The open cabin of our classroom rover needs two cross members at the top, 1,000 a year, to hold its side walls apart and square. The walls' inner faces are 130 mm apart, and the walls are 3 mm thick. Each has a 3.2 mm hole for an M3 x 10 screw from outside and, centred 27 mm along from it at the same height, a slot of 10.4 x 3.4 mm.

Measured along the wall from the hole, you have 8.5 mm on the side away from the slot, where the wall ends. You have 36 mm on the slot's side; beyond that a screwdriver must reach terminals below. Pupils snatch the loaded rover up by one member, which puts 27 N on its middle. They take the cabin apart with hand tools.

Each wall offers a hole and a slot in line, which suits a flat strip with a screw and a tab at each end. Held at two points 27 mm apart, the walls stay square in plan. I laser-cut it from 3 mm acrylic, with no tooling.

The strip is 130 mm between the walls and 42 mm wide: 6.5 mm beyond the screw and 35.5 mm the other way. Snatched at mid-span, it sees 27 x 130 / 4 = 880 N mm on a section of 42 x 3² / 6 = 63 mm³, or 14 MPa. Acrylic breaks at about 70.

The tabs are 10 mm long and 3 mm deep, flush with the wall's outer face, with 0.5 mm lead-ins. A cross-shaped slot holds a plain M3 nut behind 3 mm of sheet. The screw reaches 7 mm in, and its slot is 7.6 deep. Small round reliefs at the nut pocket's corners keep cracks from starting there.

The model, in OpenSCAD:

```openscad
// Roof strip.

$fn = 96;

SHEET = 3;  // extruded acrylic to ISO 7823-2, 2.85 to 3.15 thick
TAB_LEAD = 0.5;
M3_HOLE = 3.2;
NUT_POCKET_W = 5.7;  // ISO 4032 M3
NUT_POCKET_H = 2.6;
NUT_SEAT = 3;  // sheet between the edge and a captive nut
CORNER_RELIEF = 0.4;  // against cracks, beside the ledges that the nut bears on
BODY_WIDTH = 136;
STRIP_LENGTH = BODY_WIDTH - 2 * SHEET;
STRIP_WIDTH = 42;
STRIP_SCREW = 6.5;  // from the strip's edge
STRIP_TAB_AT = 27;  // from the screw
STRIP_TAB = 10;

eps = 0.01;

// A cross-shaped slot for an M3 screw and its nut; it runs from the edge at y = 0 toward +y.
module nut_slot(screw_length) {
    translate([-M3_HOLE / 2, -eps])
        square([M3_HOLE, screw_length - SHEET + 0.6 + eps]);
    translate([-NUT_POCKET_W / 2, NUT_SEAT])
        square([NUT_POCKET_W, NUT_POCKET_H]);
    hull()
        for (side = [-1, 1])
            translate([side * NUT_POCKET_W / 2, NUT_SEAT + CORNER_RELIEF])
                circle(r = CORNER_RELIEF);
}

// A tab with a lead-in; it stands out from the edge at y = 0 toward -y.
module tab(length) {
    polygon([
        [-length / 2, eps],
        [-length / 2, -SHEET + TAB_LEAD],
        [-length / 2 + TAB_LEAD, -SHEET],
        [length / 2 - TAB_LEAD, -SHEET],
        [length / 2, -SHEET + TAB_LEAD],
        [length / 2, eps]
    ]);
}

// A cross strip: its two screws lie on the x axis.
module strip_outline() {
    difference() {
        union() {
            translate([-STRIP_LENGTH / 2, -STRIP_SCREW])
                square([STRIP_LENGTH, STRIP_WIDTH]);
            for (end = [-1, 1])
                translate([end * STRIP_LENGTH / 2, STRIP_TAB_AT])
                    rotate(end * 90)
                        tab(STRIP_TAB);
        }
        for (end = [-1, 1])
            translate([end * STRIP_LENGTH / 2, 0])
                rotate(end * 90)
                    nut_slot(10);
    }
}

linear_extrude(height = SHEET)
    strip_outline();
```
